The elbow pin of a robot arm turns in two ball bearings, one at each arm plate. This part holds one bearing against its plate.

Datum: the plate's inner face and the pin's axis.
- Bearing 6902: 15 × 28 × 7 mm, lying against the plate, which has a 24 mm hole behind it.
- Plate: aluminium, 4 or 5 mm thick, with three M3 threads on a 38 mm circle, 120° apart.
- Pin: 18 mm in diameter beyond the bearing, turning.
- A turning pulley begins 15 mm from the plate.
- Load: 250 N across the pin. The bearing must not creep along it.
- Slow swinging through 90°, indoors.
- Four per robot, eight a year.

The plates are too thin to seat a 7 mm bearing, so the seat goes into a ring screwed to them. I turn it from 6061-T6 bar, since a true round bore is the whole job, and then drill the screw holes.

The bore is 28.02 mm and 7 mm deep, exactly the bearing's width. A 3 mm lip with a 24 mm opening closes the far side. The plate's own 24 mm hole leaves the same 2 mm ledge, so the bearing is shut in between them without a circlip. The opening clears the 18 mm pin by 3 mm all round.

The ring is 48 mm across. That leaves 3.3 mm of metal on both sides of the 3.4 mm screw holes. At 10 mm high it stays 5 mm short of the pulley. The M3 cap heads on it are 3 mm high and still clear the pulley by 2 mm.

The load is held by friction under the screws. Three M3 at about 2 kN each, with a friction of 0.15, hold 900 N against 250 N.

CAD program (build123d, mm):

```python
"""Bearing housing."""

import math
from collections import namedtuple
from functools import partial
from build123d import *

HOUSING_SCREWS, HOUSING_CIRCLE = (60, 180, 300), 38
Turned = namedtuple("Turned", "outside inside")
LEAD_IN, SLIP = 0.5, 0.02
BEARING_D = 28
BEARING_W = 7
BEARING_HOUSING = Turned(((48, 10),), ((BEARING_D + SLIP, BEARING_W), (24, 10 - BEARING_W)))
UP = (Align.CENTER, Align.CENTER, Align.MIN)
CLEAR = {3: 3.4, 3.5: 4, 4: 4.5, 5: 5.5, 6: 6.6, 8: 9, 10: 11, 14: 15}


def polar(radius, angles):
    return [(radius * math.cos(math.radians(a)), radius * math.sin(math.radians(a))) for a in angles]


def boss(places, d, start, end, mode=Mode.ADD):
    """A cylinder from start to end along the z of each place."""
    with Locations(*[(p if isinstance(p, Location) else Pos(*p)) * Pos(0, 0, start) for p in places]):
        Cylinder(d / 2, end - start, align=UP, mode=mode)


bore = partial(boss, mode=Mode.SUBTRACT)


def stepped(steps, sign):
    """(radius, z) along turned steps; sign is 1 outside and -1 inside."""
    points, z = [], 0
    for k, (d, length) in enumerate(steps):
        for other, at, way in ((k - 1, z, 1), (k + 1, z + length, -1)):
            proud = not 0 <= other < len(steps) or sign * (d - steps[other][0]) > 0
            eased = [(d / 2 - sign * LEAD_IN, at), (d / 2, at + way * LEAD_IN)][::way]
            points += eased if proud and (sign > 0 or d > 10) else [(d / 2, at)]
        z += length
    return points


def turned(shape):
    with BuildPart() as blank:
        length = sum(step for _, step in shape.outside)
        with BuildSketch(Plane.XZ):
            Polygon((0, 0), *stepped(shape.outside, 1), (0, length), align=None)
            Polygon((-1, 0), *stepped(shape.inside, -1), (-1, length), align=None, mode=Mode.SUBTRACT)
        revolve(axis=Axis.Z)
    return blank.part


with BuildPart() as housing:
    add(turned(BEARING_HOUSING))
    bore(polar(HOUSING_CIRCLE / 2, HOUSING_SCREWS), CLEAR[3], 0, 10)

result = housing.part
```
